At the front of a child's corner bookshelf a vertical board props the shelves, keeps books in and carries a height scale that a child stands against. All heights are from the floor. It stands on a base board at 40 mm and ends under a top board at 1,420 mm; three shelves 20 mm thick butt on its rear at 380, 730 and 1,080 mm. Each of the five joints has two 8 mm dowels, 48 mm either side of the centre line, and a cam fitting with a 34 mm bolt between them. The base leaves 20 mm of depth in front of the shelves, and the board may be at most 180 mm wide, so that books can pass beside it. One shelf can press down with 300 N, mostly on one dowel. The scale must cover 700 to 1,100 mm, read to 10 mm and be true within 5 mm, no fitting may show on its face, and edges need a 2 mm radius. Yearly need: 1,500.

Beech with its grain upright suits both jobs: it hardly changes in length, so the scale stays true, and the dowels bear along the grain. 300 N on one dowel over 8 × 11 mm is 3.4 MPa.

The board is 160 × 20 mm, which leaves 32 mm from each dowel's centre to the edge, and 1,380 mm long, with 3 mm rounded long edges. Ticks are routed 0.5 mm deep from 500 to 1,200 mm, every 20 mm, so that half a step reads 10 mm. Each 100 mm has a pair of ticks 2.4 mm wide; the rest are single and 1.6 mm wide. Their heights allow for the 40 mm below the foot. Without figures, nothing tells which hundred a pair marks, and a child's height can't be read from the scale, let alone to 10 mm. So each pair has its height in centimetres, 50 to 120, in figures 12 mm high, routed 0.5 mm deep in the 40 mm between its two ticks, of which three figures, the first always a 1, take up 21.6 mm. They are made up of separate straight strokes, like a calculator's, 1.6 mm wide, so that the cutter for the single ticks routes them too.

At the shelves, the rear face has blind 12 mm holes for dowels and cam bolts. At the ends, the cams sit in the rear face, in seats 14.5 mm deep that leave 5.5 mm under the ruler's face. Above the scale, a small arched window of four panes is sunk 1.5 mm as decoration.

The part in CadQuery (millimetres):

```python
"""Ruler upright. x is the height above the floor; the ruler is on +z."""

import cadquery as cq

T = 20  # frames, boards, plinth and upright
TIERS = 4
PITCH = 350
EDGE_R = 3
LEVELS = [T + T / 2 + k * PITCH for k in range(TIERS + 1)]  # mid-thickness of the boards
UPRIGHT_W = 160
UPRIGHT_FOOT = LEVELS[0] + T / 2
UPRIGHT_L = TIERS * PITCH - T
SCALE_FROM, SCALE_TO, SCALE_MAJOR, SCALE_MINOR = 500, 1200, 100, 20
SCALE_W, TICK_L, MAJOR_W, MINOR_W = 68, 14, 2.4, 1.6
WINDOW_SILL, WINDOW_W, WINDOW_H, LOWER_PANE_H, WINDOW_BAR = 1255, 68, 95, 40, 9
TICK_DEPTH = 0.5
FIGURE_H, FIGURE_PITCH, STROKE_L = 12, 10, 3.6  # strokes are as wide as a minor tick and don't touch
STROKE_STEP = (FIGURE_H - MINOR_W) / 4
STROKES = {"a": (0, 2), "b": (1, 1), "c": (1, -1), "d": (0, -2), "e": (-1, -1), "f": (-1, 1), "g": (0, 0)}  # steps to the right and up
FIGURES = ("abcdef", "bc", "abdeg", "abcdg", "bcfg", "acdfg", "acdefg", "abc", "abcdefg", "abcdfg")  # the strokes of 0 to 9
PANE_DEPTH, PANE_R = 1.5, 1
UPRIGHT_DOWELS = (-48, 48)  # into each board, to either side of a cam
DOWEL_HOLE = 8.1
DOWEL_IN_FACE, DOWEL_IN_EDGE = 12, 20  # hole depths
CAM_D, CAM_H, CAM_AXIS, CAM_SETBACK = 15, 13.5, 9.5, 34
CAM_DEPTH = T / 2 - CAM_AXIS + CAM_H + 0.5
CAM_THREAD_L = 11
CAM_PILOT = 5
CAM_PILOT_DEPTH = CAM_THREAD_L + 1
UPPER = cq.Plane.named("XY", (0, 0, T / 2))
LOWER = cq.Plane.named("XY", (0, 0, -T / 2))
UPRIGHT_ENDS = [(UPRIGHT_FOOT, 1), (UPRIGHT_FOOT + UPRIGHT_L, -1)]  # height, and the way into the upright


def cam_holes(end, way):
    """The edge hole for a cam's bolt, and the cam's seat in the lower face."""
    bolt = cq.Workplane("YZ", origin=(end, 0, 0)).circle(DOWEL_HOLE / 2).extrude(way * CAM_SETBACK)
    seat = cq.Workplane(LOWER).moveTo(end + way * CAM_SETBACK, 0).circle(CAM_D / 2).extrude(CAM_DEPTH)
    return bolt.union(seat)


def figure_strokes(z):
    """Middles of the level and of the upright strokes that write z in centimetres; the reader's right is -y."""
    level, upright = [], []
    figures = str(z // 10)
    for n, figure in enumerate(figures):
        middle = (n - (len(figures) - 1) / 2) * FIGURE_PITCH
        for stroke in FIGURES[int(figure)]:
            right, up = STROKES[stroke]
            (upright if right else level).append((z + up * STROKE_STEP, -middle - right * STROKE_STEP))
    return level, upright


def window_panes():
    """Four panes under a round arch, with x the height above the floor."""
    spring = WINDOW_SILL + WINDOW_H - WINDOW_W / 2
    upright_bar = cq.Workplane(UPPER).moveTo(spring, 0).rect(2 * WINDOW_H, WINDOW_BAR).extrude(-PANE_DEPTH)
    cross_bar = (
        cq.Workplane(UPPER)
        .moveTo(WINDOW_SILL + LOWER_PANE_H + WINDOW_BAR / 2, 0)
        .rect(WINDOW_BAR, 2 * WINDOW_W)
        .extrude(-PANE_DEPTH)
    )
    return (
        cq.Workplane(UPPER)
        .moveTo(WINDOW_SILL, -WINDOW_W / 2)
        .lineTo(spring, -WINDOW_W / 2)
        .threePointArc((WINDOW_SILL + WINDOW_H, 0), (spring, WINDOW_W / 2))
        .lineTo(WINDOW_SILL, WINDOW_W / 2)
        .close()
        .extrude(-PANE_DEPTH)
        .cut(upright_bar)
        .cut(cross_bar)
        .edges("|Z")
        .filter(lambda e: abs(e.Center().x - spring) > 1)
        .fillet(PANE_R)
    )


part = (
    cq.Workplane("XY", origin=(UPRIGHT_FOOT, 0, 0))
    .box(UPRIGHT_L, UPRIGHT_W, T, centered=(False, True, True))
    .edges("|X")
    .fillet(EDGE_R)
)

ticks = range(SCALE_FROM, SCALE_TO + 1, SCALE_MINOR)
tick_y = (SCALE_W - TICK_L) / 2
major = [(z, y) for z in ticks if z % SCALE_MAJOR == 0 for y in (-tick_y, tick_y)]
minor = [(z, 0) for z in ticks if z % SCALE_MAJOR != 0]
for points, width in ((major, MAJOR_W), (minor, MINOR_W)):
    part = part.cut(cq.Workplane(UPPER).pushPoints(points).slot2D(TICK_L, width, 90).extrude(-TICK_DEPTH))

for z in range(SCALE_FROM, SCALE_TO + 1, SCALE_MAJOR):
    for points, angle in zip(figure_strokes(z), (90, 0)):
        part = part.cut(cq.Workplane(UPPER).pushPoints(points).slot2D(STROKE_L, MINOR_W, angle).extrude(-TICK_DEPTH))

part = part.cut(window_panes())

pilots = [(z, 0) for z in LEVELS[1:-1]]
dowels = [(z, y) for z in LEVELS[1:-1] for y in UPRIGHT_DOWELS]
part = part.cut(cq.Workplane(LOWER).pushPoints(pilots).circle(CAM_PILOT / 2).extrude(CAM_PILOT_DEPTH))
part = part.cut(cq.Workplane(LOWER).pushPoints(dowels).circle(DOWEL_HOLE / 2).extrude(DOWEL_IN_FACE))

for end, way in UPRIGHT_ENDS:
    part = part.cut(cam_holes(end, way))
    part = part.cut(
        cq.Workplane("YZ", origin=(end, 0, 0))
        .pushPoints([(y, 0) for y in UPRIGHT_DOWELS])
        .circle(DOWEL_HOLE / 2)
        .extrude(way * DOWEL_IN_EDGE)
    )

result = part
```
